How deep a robot's arm dips into the mould is set by a stop that the operator moves along the arm's pipe by hand.

- Pipe: 16 mm, hardened, vertical; the stop is slipped on from its upper end.
- It comes down on a shock absorber, whose 12 mm cap is centred at x = 5, y = 25.5 from the pipe's axis, and after 19 mm on a fixed screw head, 10 mm across, at x = −10, y = 17.
- Moving mass 1.6 kg at 1 m/s, with 245 N of cylinder thrust behind it. It must not slip.
- Beside the pipe stands a cylinder; the cable ties round it reach to x = −16.5.
- No tools for setting. 300 a year.

Stopping 1.6 kg from 1 m/s in 19 mm takes 42 N on average; with thrust and weight the block must hold about 300 N. At a friction of 0.15 that asks for 1,000 N of squeeze on the pipe. A hand lever's M6 screw sits 19 mm from the pipe, and the wall that flexes is about 10 mm on the other side. The squeeze is then nearly three times the screw's pull, and about 350 N at the screw is enough.

So it is a slit clamp, milled from 6061: a 12.5 mm radius round the pipe, and a tail 25 mm wide reaching to y = 31, over the absorber's cap and most of the screw head. The blow lands 26 mm off the pipe's axis, and the block is 22 mm long to resist tilting. The bore is plain, so the operator must turn the tail over the absorber before locking.

CAD program (CadQuery, mm):

```python
"""Stop block."""

import cadquery as cq

EDGE = 0.5  # chamfer on edges and lead-in of seats
CLEAR = {3: 3.4, 4: 4.5, 5: 5.5, 6: 6.6, 8: 8.5, 10: 11}
PIPE_D = 16
STOP_T = 22
STOP_R = 12.5
STOP_TAIL = 31
STOP_SCREW = 19
STOP_SLIT = 1.6

stop = (
    cq.Workplane("XY")
    .moveTo(STOP_R, 0)
    .lineTo(STOP_R, STOP_TAIL)
    .lineTo(-STOP_R, STOP_TAIL)
    .lineTo(-STOP_R, 0)
    .threePointArc((0, -STOP_R), (STOP_R, 0))
    .close()
    .extrude(STOP_T)
    .cut(cq.Workplane("XY").circle(PIPE_D / 2).extrude(STOP_T))
    .faces("<Z or >Z")
    .edges()
    .chamfer(EDGE)
)

screw = cq.Workplane("YZ").center(STOP_SCREW, STOP_T / 2)
stop = stop.cut(screw.circle(CLEAR[6] / 2).extrude(STOP_R))
stop = stop.cut(screw.circle(6 / 2).extrude(-STOP_R))

slit = cq.Workplane("XY").box(STOP_SLIT, STOP_TAIL, STOP_T, centered=(True, False, False))
result = stop.cut(slit)
```
